The magazine's two upright shafts stand in bearings lower down, but their top ends are free. Each needs a bracket that steadies it sideways and keeps it from rising. I want one design for both ends, 20 a year.

The bracket is carried by a beam that runs between the shafts. Its end face is 43.6 mm from the shaft's nominal centre, it is 20 mm wide, and it has an M5 thread 10 mm below its top. The shaft is 10 mm in diameter and ends 3 mm below the beam's top. One of the shafts is shifted to tension the chains, from 1 mm toward the beam to 6 mm away from it.

A sprocket with a 28 mm hub is fixed on the shaft. The hub's top is 21.65 mm below the beam's top. When the magazine is handled, it may push up with 50 N.

The shaft goes in from below, after the bracket is on. Dew and dust.

A slot instead of a hole lets one bracket serve both shafts. It is 10.3 mm wide and allows 7 mm of travel, set off so that it covers 1 mm inward and 6 mm outward. It guides the shaft sideways wherever it is set; along the slot, the chains and the lower bearings hold it.

Round the slot a collar, 16 mm wide, reaches down to 0.35 mm above the sprocket's hub. If the shaft is pushed up, the hub meets the collar.

The body is as wide as the beam and 19 mm high. A single M5 screw joins them through a 6 mm end wall. The screw drops into an open pocket, 12 mm wide. A 5.5 mm hole runs straight on through the slot, so a long key reaches the screw before the shaft goes in.

Printed PA12 gives the pocket, the slot and the collar in one piece, runs dry against steel and does not rust.

The model, in CadQuery:

```python
"""Spine end. Steadies a shaft's top end, wherever it is set. The origin is on the shaft, level with the spine's top; the spine lies toward +y."""

import cadquery as cq

FREE = {2.5: 2.9, 3: 3.4, 4: 4.5, 5: 5.5, 6: 6.6, 8: 8.6}  # clearance holes, ISO 273 medium; only the one for M8 is closer
LEAD_IN = 0.5
CELL = 20
PITCH = 9.525
SPROCKET_T = 5.3
SPROCKET_L = 14
MAG_SPAN = 48
MAG_SHAFT_D = 10
MAG_L = MAG_SPAN * PITCH
TAKE_UP = (-1, 6)  # the return shaft moves in slots to tension the chains
TRAY_DROP = 7
SPINE_L = 370
SPINE_GAP = (MAG_L - SPINE_L) / 2

reach, travel = 2 * CELL - TRAY_DROP - SPROCKET_L + SPROCKET_T / 2 - 0.35, TAKE_UP[1] - TAKE_UP[0]


def slot(d, depth):
    return (
        cq.Workplane("XY", origin=(0, -sum(TAKE_UP) / 2, 0))
        .slot2D(travel + d, d, 90)
        .extrude(-depth)
    )


body = cq.Workplane("XY", origin=(0, 0, 1 - CELL)).box(
    CELL, SPINE_GAP, CELL - 1, centered=(True, False, False)
)
window = cq.Workplane("XY", origin=(0, 9, 3 - CELL)).box(
    12, SPINE_GAP - 6 - 9, CELL - 3, centered=(True, False, False)
)
bore = (
    cq.Workplane("XZ", origin=(0, SPINE_GAP, -CELL / 2))
    .circle(FREE[5] / 2)
    .extrude(SPINE_GAP + CELL)
)

end = (
    slot(CELL, CELL - 1)
    .union(body)
    .union(slot(16, reach))  # keeps the upper sprocket, and so the shaft, from rising
    .cut(slot(MAG_SHAFT_D + 0.3, reach))
)
end = (
    end.faces("<Z")
    .wires(cq.selectors.LengthNthSelector(0))
    .edges()
    .chamfer(LEAD_IN)
)
end = end.cut(window).cut(bore)

result = end
```
